Two swinging levers on a pallet-following robot turn on fixed 20 mm pins. Both use this same hub, which joins the lever to its bearings.

Heights are from the hub's lower end.
- Bearings: two flanged bronze bushes, 24 r7 outside, 14 long under a flange 32 across, one pressed in at each end. The flanges' seats are 80 apart.
- Levers: S235 plate with a 36.2 mm hole. One is 8 thick at height 0 to 8; the other is 10 thick at height 29 to 39.
- On one lever, two wheels turn beside the hub. Their ribs come to 18.5 from its axis at heights 60 to 69; below that the wheels stay 20 away.
- Load: 17 N m of tilt and knocks of 1.5 kN across the axis.
- The bushes must line up in the finished lever.

With two in each robot, 400 are needed a year.

The hub is welded into its lever, so I choose S235 bar; free-cutting steel would turn faster but welds badly. It is turned outside and bored from both ends.

With the bushes 66 mm apart between centres, 17 N m of tilt puts about 260 N on each. Half of a knock adds 750 N, which makes 1,010 / (20 x 14) = 3.6 N/mm² on the bronze.

The lower 54 mm is 36 mm across and fits either lever's hole. The upper 26 mm is turned down to 32 mm. This clears the wheels' ribs by 2.5 mm, where 36 mm would leave only 0.5, and it still gives the bush's flange nearly its full seat. The wall is 6 mm below and 4 mm above.

The finished bore is 24 H7, 24.000 to 24.021 mm. The bushes' r7 is 24.028 to 24.049 mm, which leaves a press fit of 0.007 to 0.049. A bore of 23.97 mm would be too tight: they would be squeezed by 0.06 to 0.08 and could close on the pin. Welding pulls a bore out of round, so 0.5 mm is left in it and reamed out in one pass afterwards. That pass also puts both bushes in line.

The part in FreeCAD (millimetres):

```python
"""Pivot hub."""

import FreeCAD as App
import Part
from FreeCAD import Vector

HUB_D = 36
HUB_BORE = 24  # H7, reamed after welding
HUB_HIGH = 80
HUB_NECK_D, HUB_NECK_HIGH = 32, 26  # on one lever, the hub stands between the ribs of two wheels
edge = 0.5  # the lead-in on both ends

body = Part.makeCylinder(HUB_D / 2, HUB_HIGH - HUB_NECK_HIGH)
neck = Part.makeCylinder(HUB_NECK_D / 2, HUB_NECK_HIGH, Vector(0, 0, HUB_HIGH - HUB_NECK_HIGH))
bore = Part.makeCylinder(HUB_BORE / 2, HUB_HIGH)
hub = body.fuse(neck).cut(bore).removeSplitter()

ends = [e for e in hub.Edges if min(abs(e.CenterOfMass.z), abs(e.CenterOfMass.z - HUB_HIGH)) < 0.01]
hub = hub.makeChamfer(edge, ends)

result = hub
Part.show(result)
```
